- Closes a handheld roughness tester and carries its display, keys and circuit board.
- Datum: case centre, y forward, z = 0 on the body's four column tops at (±26, 66) and (±26, -63). M2.5 screws rise 5.1 mm out of these; they are undone to change the cell.
- Body rim: z = 9.8, 158 x 63.5 mm, wall 1.6, ends arched to 120 mm radius in front and 60 behind, side hollows 2.5 deep, of 60 mm radius, centred on y = 23.5.
- Board: upper face z = 8.5, six 2.2 mm tapping screws at x = ±23, y = 55, -17, -50.
- Keys: 14.5 round at (0, -21.5); 6 x 14 ovals at (±12.5, -9.5); six 5.5 x 13.5, pitch 12 x 18, about (0, -48.5). Their rims stand 4.75 mm high on the board and need 0.15 squeeze.
- Display collar 32 x 50 at y = 38.5, under a flush fascia 44 wide, 1.2 thick.
- USB opening behind: 9.6 wide, top edge z = 7.25.
- Oily fingers press with 3 N. 2,000 a year.

One ABS moulding can carry the posts, bosses and openings together, so the cover is injection moulded, with draft on its walls.

The posts reach down to the body's columns, while the rim stops 0.2 mm above the body. Tightening the screws therefore doesn't bend the roof. Each post has a 3.2 mm hole for a brass insert, because threads in ABS would wear when the cell is changed. The hole runs on up to the ceiling, so the 7.2 mm post isn't a thick lump that sinks as it cools.

The ceiling lies 4.6 mm above the board, which squeezes the 4.75 mm key rims by 0.15 and keeps dust out. Openings clear the keys by 0.25 mm all round.

The roof is 2.4 mm thick; the fascia's recess takes half and leaves 1.2. A lip with 0.2 mm play lines the cover up in the body, and a tongue 9.2 mm wide closes the top of the USB opening.

The part in FreeCAD (millimetres):

```python
"""Top cover. Here z = 0 lies 30.5 mm below the body's column tops; x and y are the brief's."""

import FreeCAD as App
import Part
from FreeCAD import Vector
import math

LENGTH, WIDTH, HEIGHT = 158, 63.5, 46
FRONT_R, REAR_R, CASE_CORNER_R = 120, 60, 1.2
GRIP_Y, GRIP_R, GRIP_DEPTH = 23.5, 60, 2.5
COVER_Z = 40.5
BODY_WALL = 1.6
CROWN_W, CROWN_DROP, COVER_EDGE_R = 46, 3.5, 0.8
COVER_WALL = 2.4
COVER_RIM = 3.2
LIP_H = 1.2
LIP_PLAY = 0.2
CEILING = HEIGHT - COVER_WALL
CASE_SCREWS = [(x, y) for y in (66, -63) for x in (-26, 26)]
POST_Z = 30.5
POST_D = 7.2
INSERT_D = 3.5
INSERT_HOLE = INSERT_D - 0.3  # the melt fills the knurl
GATE_D, GATE_RIB = 4, (CASE_SCREWS[-1][0], CASE_SCREWS[-1][1] - 5)  # beside a post; keeps the gate off its seat
PORT_Y, PORT_Z = 0.8 - LENGTH / 2, 35.75
PORT, PORT_WELL = (9.6, 4, 1.1), (13.4, 7.4, 2.2)  # round a USB Type-C receptacle and its plug's 12.35 x 6.5 grip
FASCIA_W, FASCIA_T, FASCIA_MARGIN, FASCIA_KNEE, FASCIA_TAIL = 44, 1.2, 4.5, -11, 24
WINDOW_W = 32
WINDOW_L = 50
WINDOW_Y = 38.5
WINDOW_R = 1.5
START_D, START_Y = 14.5, -21.5
OVAL_W, OVAL_L, OVAL_X, OVAL_Y = 6, 14, 12.5, -9.5
KEY_W, KEY_L, KEY_R, KEY_PITCH_X, KEY_PITCH_Y, KEYS_Y = 5.5, 13.5, 0.8, 12, 18, -48.5
PAD_KEYS = [(i * KEY_PITCH_X, j * KEY_PITCH_Y) for j in (0.5, -0.5) for i in (-1, 0, 1)]
KEYS = [(0, START_Y), (OVAL_X, OVAL_Y), (-OVAL_X, OVAL_Y)] + [(x, KEYS_Y + y) for x, y in PAD_KEYS]
KEY_GAP = 0.25
BOARD_TOP = 39
BOARD_SCREWS = [(x, y) for y in (55, -17, -50) for x in (-23, 23)]


def block(x0, x1, y0, y1, z0, z1):
    return Part.makeBox(x1 - x0, y1 - y0, z1 - z0, Vector(x0, y0, z0))


def bosses(d0, d1, z0, z1, places):
    return [Part.makeCone(d0 / 2, d1 / 2, z1 - z0, Vector(x, y, z0)) for x, y in places]


def outline(z, runs):
    """A closed wire at height z: two points make a line, three an arc."""
    edges = []
    for run in runs:
        points = [Vector(x, y, z) for x, y in run]
        curve = Part.Arc(*points) if len(points) == 3 else Part.LineSegment(*points)
        edges.append(curve.toShape())
    return Part.Wire(edges)


def corner(half, y, radius, end):
    """The round between a side and an arched end: its points on the side, midway and on the arch."""
    x = half - CASE_CORNER_R
    rise = math.sqrt((radius - CASE_CORNER_R) ** 2 - x ** 2)
    turn = math.atan2(rise, x)
    return [(x + CASE_CORNER_R * math.cos(a), y + end * (rise + CASE_CORNER_R * math.sin(a)))
            for a in (0, turn / 2, turn)]


def plan(inset, z):
    """The case from above: arched ends and a grip hollow in each side."""
    half = WIDTH / 2 - inset
    front = corner(half, LENGTH / 2 - FRONT_R, FRONT_R - inset, 1)
    rear = corner(half, REAR_R - LENGTH / 2, REAR_R - inset, -1)
    grip = math.sqrt((GRIP_R + inset) ** 2 - (GRIP_R + inset - GRIP_DEPTH) ** 2)
    low, high = (half, GRIP_Y - grip), (half, GRIP_Y + grip)
    right = [rear[::-1], [rear[0], low], [low, (half - GRIP_DEPTH, GRIP_Y), high], [high, front[0]], front]
    left = [[(-x, y) for x, y in run[::-1]] for run in right[::-1]]
    front_arch = [front[2], (0, LENGTH / 2 - inset), left[0][0]]
    rear_arch = [left[-1][-1], (0, inset - LENGTH / 2), rear[2]]
    return outline(z, right + [front_arch] + left + [rear_arch])


def drafted(*levels):
    """A solid through the case's outline at each (height, inset)."""
    return Part.makeLoft([plan(inset, z) for z, inset in levels], True, True)


def crown(top):
    """All that lies under the cover's flat middle and its rolled shoulders."""
    edge = WIDTH / 2 + 0.25
    flat = CROWN_W / 2
    radius = ((edge - flat) ** 2 + CROWN_DROP ** 2) / (2 * CROWN_DROP)
    a = math.asin((edge - flat) / radius) / 2
    mid_x, mid_z = flat + radius * math.sin(a), top - radius * (1 - math.cos(a))

    def point(x, z):
        return Vector(x, -LENGTH, z)

    profile = Part.Wire([
        Part.LineSegment(point(-flat, top), point(flat, top)).toShape(),
        Part.Arc(point(flat, top), point(mid_x, mid_z), point(edge, top - CROWN_DROP)).toShape(),
        Part.LineSegment(point(edge, top - CROWN_DROP), point(edge, 0)).toShape(),
        Part.LineSegment(point(edge, 0), point(-edge, 0)).toShape(),
        Part.LineSegment(point(-edge, 0), point(-edge, top - CROWN_DROP)).toShape(),
        Part.Arc(point(-edge, top - CROWN_DROP), point(-mid_x, mid_z), point(-flat, top)).toShape(),
    ])
    return Part.Face(profile).extrude(Vector(0, 2 * LENGTH, 0))


def rounded_rectangle(width, length, radius, z):
    a, b = width / 2, length / 2
    d = radius * (1 - math.sqrt(0.5))
    runs = [
        [(a, radius - b), (a, b - radius)],
        [(a, b - radius), (a - d, b - d), (a - radius, b)],
        [(a - radius, b), (radius - a, b)],
        [(radius - a, b), (d - a, b - d), (-a, b - radius)],
    ]
    return outline(z, runs + [[(-x, -y) for x, y in run] for run in runs])


def ridge(width, y0, y1, z0, z1, taper, radius=2):
    """A drafted bar with round corners, centred on x = 0."""
    inset = abs(z1 - z0) * math.tan(math.radians(taper))
    base = rounded_rectangle(width, y1 - y0, radius, z0)
    end = rounded_rectangle(width - 2 * inset, y1 - y0 - 2 * inset, radius - inset, z1)
    return Part.makeLoft([base, end], True, True).translated(Vector(0, (y0 + y1) / 2, 0))


def round_key(more, z, height):
    return Part.makeCylinder(START_D / 2 + more, height, Vector(0, 0, z))


def oval_key(more, z, height):
    r = OVAL_W / 2 + more
    s = OVAL_L / 2 + more - r
    runs = [[(r, -s), (r, s)], [(r, s), (0, s + r), (-r, s)]]
    wire = outline(z, runs + [[(-x, -y) for x, y in run] for run in runs])
    return Part.Face(wire).extrude(Vector(0, 0, height))


def oblong_key(more, z, height):
    wire = rounded_rectangle(KEY_W + 2 * more, KEY_L + 2 * more, KEY_R + more, z)
    return Part.Face(wire).extrude(Vector(0, 0, height))


def key_openings(z, height):
    shapes = [round_key] + [oval_key] * 2 + [oblong_key] * len(PAD_KEYS)
    return [key(KEY_GAP, z, height).translated(Vector(x, y, 0)) for key, (x, y) in zip(shapes, KEYS)]


def fascia(z, height, more=0):
    """The fascia's plate, grown by more all round."""
    half, apex, radius = FASCIA_W / 2, LENGTH / 2 - FASCIA_MARGIN, FRONT_R - FASCIA_MARGIN
    lean = math.atan2(half - FASCIA_TAIL / 2, FASCIA_KNEE - START_Y)
    knee = FASCIA_KNEE - more * math.tan(lean / 2)
    tail = FASCIA_TAIL / 2 + more * math.tan(math.pi / 4 - lean / 2)
    end = START_Y - more
    half += more
    front = apex - radius + math.sqrt((radius + more) ** 2 - half ** 2)
    wire = outline(z, [
        [(half, front), (0, apex + more), (-half, front)],
        [(-half, front), (-half, knee)],
        [(-half, knee), (-tail, end)],
        [(-tail, end), (tail, end)],
        [(tail, end), (half, knee)],
        [(half, knee), (half, front)],
    ])
    plate = Part.Face(wire).extrude(Vector(0, 0, height))
    return plate.makeFillet(3 + more, [e for e in plate.Edges if e.BoundBox.ZLength > height / 2])


lip_z = COVER_Z - LIP_H
room = drafted((POST_Z - 1, COVER_RIM - 0.1), (HEIGHT, COVER_RIM + 0.2)).common(crown(CEILING))

cover = drafted((COVER_Z, 0), (HEIGHT + 1, 0.35)).common(crown(HEIGHT)).Solids[0]
cover = cover.makeFillet(COVER_EDGE_R, [e for e in cover.Edges if e.BoundBox.ZMin > COVER_Z + 1])
cover = cover.fuse(drafted((lip_z, BODY_WALL + LIP_PLAY + 0.1), (COVER_Z, BODY_WALL + LIP_PLAY)))
cover = cover.cut(room)
cover = cover.cut(block(-PORT_WELL[0] / 2, PORT_WELL[0] / 2, -LENGTH, 0, lip_z, COVER_Z))  # clears the receptacle's legs
cover = cover.removeSplitter()

cover = cover.fuse(bosses(POST_D, POST_D + 0.4, POST_Z, CEILING, CASE_SCREWS))
cover = cover.fuse(bosses(GATE_D, GATE_D + 0.3, POST_Z, CEILING, [GATE_RIB]))
cover = cover.fuse(ridge(PORT[0] - 2 * LIP_PLAY, PORT_Y - 0.1, PORT_Y + 1.2, COVER_Z, PORT_Z + PORT[1] / 2, 1, 0.3))  # closes the port
cover = cover.cut(bosses(INSERT_HOLE, INSERT_HOLE - 0.22, POST_Z, CEILING, CASE_SCREWS))
cover = cover.fuse(bosses(4.5, 4.7, BOARD_TOP, CEILING + 0.5, BOARD_SCREWS))
cover = cover.cut(bosses(1.82, 1.7, BOARD_TOP, BOARD_TOP + 5.5, BOARD_SCREWS))

cover = cover.cut(fascia(HEIGHT - FASCIA_T, FASCIA_T, 0.2))
window = Part.Face(rounded_rectangle(WINDOW_W + 0.4, WINDOW_L + 0.4, WINDOW_R + 0.2, CEILING))
window = window.extrude(Vector(0, 0, COVER_WALL)).translated(Vector(0, WINDOW_Y, 0))
cover = cover.cut(key_openings(CEILING, COVER_WALL) + [window])

result = cover.removeSplitter()
Part.show(result)
```
